Water must not follow the cable into a solar connector. One seal in each half closes the gap between cable, housing and gland nut. Zero is the housing's end face; the cable leaves in the positive direction.

- Fit all cable from 5 to 7 mm in diameter; the cable is threaded through by hand.
- Sit in a housing bore of about 10 mm and stay there while the nut is off.
- Bear on the end face, which reaches 13.2 mm across.
- Be squeezed inside a nut of 13.6 mm bore. Its 45° cone narrows to 7.8 mm, and with the nut home it passes through 9 mm diameter at 4.5.
- Seal to IP67 from −40 to +85 °C.
- 2,000,000 needed a year.

Silicone stays soft over the whole temperature range, and compression moulding suits a plain ring. The mould parts at the shoulder and the mouth, so no flash runs along the sealing bore.

The head is 13 mm across and 6 mm high, with a 45° cone to match the nut's. Its 6.2 mm bore is a compromise: 7 mm cable stretches it by only 13%, while 5 mm cable relies on the nut. The head holds about 535 mm³, and the closed nut leaves about 510 mm³ round a 5 mm cable, so the rubber is driven inward.

A shank 9.7 mm across and 4 mm long locates the seal in the housing. Its bore is 7.6 mm, which clears the thickest cable. A 10.4 mm bead on the shank grips the 10 mm seat; it only retains the seal, and the head does the sealing. Six shallow radial marks lie on the cone.

The model, in OpenSCAD:

```openscad
// Cable seal.

$fn = 96;

LEAD_IN = 0.3;
FLARE_L = 1.2;
SEAL_D = 13;
SEAL_BORE = 6.2;
SEAL_H = 6;
SEAL_CONE_H = 2;
SEAL_TOP_D = 9;
SEAL_BLEND = 0.8;
SEAL_MARKS = 6;
MARK_R = 0.3;
SHANK_D = 9.7;
SHANK_L = 4;
SHANK_BORE = 7.6;
BEAD_D = 10.4;  // it keeps the seal in its seat
BEAD_W = 2;
BEAD_FLANK = 30;

// Profile points are [radius, height along the axis]
rim = [SEAL_D / 2, SEAL_H - SEAL_CONE_H];
top = [SEAL_TOP_D / 2, SEAL_H];
shank = SHANK_D / 2;
slope = atan2(rim[0] - top[0], top[1] - rim[1]);  // cone to axis

module seal_profile() {
    hull() {
        polygon([[SEAL_BORE / 2, FLARE_L], [shank, 0], [SEAL_D / 2, 0]]);
        translate(rim - SEAL_BLEND * [1, tan(slope / 2)])
            circle(SEAL_BLEND);
        translate(top - SEAL_BLEND * [tan((90 - slope) / 2), 1])
            circle(SEAL_BLEND);
        translate([SEAL_BORE / 2 + LEAD_IN, SEAL_H - LEAD_IN])
            circle(LEAD_IN);
    }
}

module shank_profile() {
    flank_l = (BEAD_D / 2 - shank) / tan(BEAD_FLANK);
    bead_low = -SHANK_L / 2 - BEAD_W / 2;
    bead_high = -SHANK_L / 2 + BEAD_W / 2;
    polygon([
        [SHANK_BORE / 2, -SHANK_L],
        [shank, -SHANK_L],
        [shank, bead_low],
        [BEAD_D / 2, bead_low + flank_l],
        [BEAD_D / 2, bead_high - flank_l],
        [shank, bead_high],
        [shank, FLARE_L],
        [SEAL_BORE / 2, FLARE_L],
        [SHANK_BORE / 2, -FLARE_L]
    ]);
}

module marks() {
    mid = (rim + top) / 2;
    for (k = [0 : SEAL_MARKS - 1])
        rotate([0, 0, 15 + 360 * k / SEAL_MARKS])
            translate([mid[0], 0, mid[1] + MARK_R / 2])
                rotate([0, -slope, 0])
                    cylinder(r = MARK_R, h = SEAL_H, center = true);
}

// The axis of the seal lies along x
rotate([90, 0, 90])
    difference() {
        rotate_extrude() {
            seal_profile();
            shank_profile();
        }
        marks();
    }
```
